One side of a robot gripper is open between its two moving links, and students' fingers could reach the cranks inside. Close that side as far as the moving links allow, and let the gripper's cord in through it.

Heights are from the tool flange, widths from the gripper's middle. The frame's flat cheek reaches up to 33 mm and has M3 threads at height 20, ±7 mm. Below them, a mounting screw's head ends at height 12 and must stay free. The links swing in the guard's own plane: when shut, their inner edges stand at ±22 mm at height 30 and at ±11.5 mm at height 68. The jaws come down to 71.5 mm there. When the links are wide open, their inner edges stand at ±44 mm at height 68.

The cord is 3.5 mm thick and enters at height 52, in the middle, through a stock grommet for a 6 mm hole and a 1.5 mm wall. A clip under the right-hand screw takes its pull. A finger may press on the free end with 20 N. One per gripper.

The gap narrows as the links close, so the guard has the gap's shape: 28 mm wide from height 14 to 30, then tapering to 9 mm at height 68. That keeps it about 7 mm or more from the shut links, 3.5 mm below the jaws and 2 mm above the mounting screw's head. Open links leave wider gaps beside it, up to 44 − 4.5 = 39.5 mm at its tip: a finger still reaches the cranks there, and is caught as the links close. No fixed plate between the links can shut these gaps, so the gripper's motor must be without power before a hand comes near, and a warning on the gripper must say so before students use it. The guard is a poor place for it: the cord hangs in front of its middle and leaves 14 − 1.75 ≈ 12 mm or less on each side, too little for a sign that is read in time. So I ask the links' designer for a yellow label, 40 × 40 mm, on the outer face of each of the two links, which is flat over 50 × 54 mm. It shows the sign for crushing of hands, ISO 7010 W024, and the words "Power off before you reach in".

The grommet settles the thickness at 1.5 mm. I use 5052-H32 sheet, laser cut and anodised black; the piece is flat, so the cut is all the shaping it needs.

Only the lower part rests on the cheek; 35 mm stand free above it. With 20 N at the tip, the weakest place is at the cord's hole, where 17 − 6 = 11 mm of width remain. The moment there is 20 × 16 = 320 N mm, the section modulus 4.1 mm³ and the stress 78 MPa, less than half of what the sheet bears.

Two 3.4 mm holes take the M3 screws. The corners are rounded by 2 to 4 mm, since hands come near them.

The model, in OpenSCAD:

```openscad
// Cord guard. The side guard through which the cord leaves; a clip under one of its screws takes the pull.

$fn = 96;
eps = 0.01;

CLEAR_3 = 3.4;
GUARD = [[14, 14, 2], [14, 30, 4], [4.5, 68, 2]];
GUARD_T = 1.5;
GUARD_SCREWS = [[-7, 20], [7, 20]];
CORD_Z = 52;
CORD_GROMMET = [3.6, 6];

cord = true;

function unit(v) = v / norm(v);

// The centre of the arc with radius r that rounds corner p between corners a and b.
function arc_centre(a, p, b, r) =
    let (u = unit(a - p), v = unit(b - p))
    p + (u + v) * r / abs(cross(u, v));

// A whole outline from its right half.
function mirrored(half) = concat(
    half,
    [for (k = [len(half) - 1 : -1 : 0]) [-half[k][0], half[k][1], half[k][2]]]
);

// A convex outline through corners [x, y, radius], anticlockwise.
module outline(points) {
    count = len(points);
    spots = [for (p = points) [p[0], p[1]]];
    hull()
        for (k = [0 : count - 1])
            translate(arc_centre(spots[(k + count - 1) % count], spots[k],
                                 spots[(k + 1) % count], points[k][2]))
                circle(r = points[k][2]);
}

// Round holes that run depth down from level z.
module holes(z, spots, d, depth) {
    for (spot = spots)
        translate([spot[0], spot[1], z - depth - eps])
            cylinder(d = d, h = depth + 2 * eps);
}

difference() {
    linear_extrude(GUARD_T) outline(mirrored(GUARD));
    holes(GUARD_T, GUARD_SCREWS, CLEAR_3, GUARD_T);
    if (cord)
        holes(GUARD_T, [[0, CORD_Z]], CORD_GROMMET[1], GUARD_T);
}
```
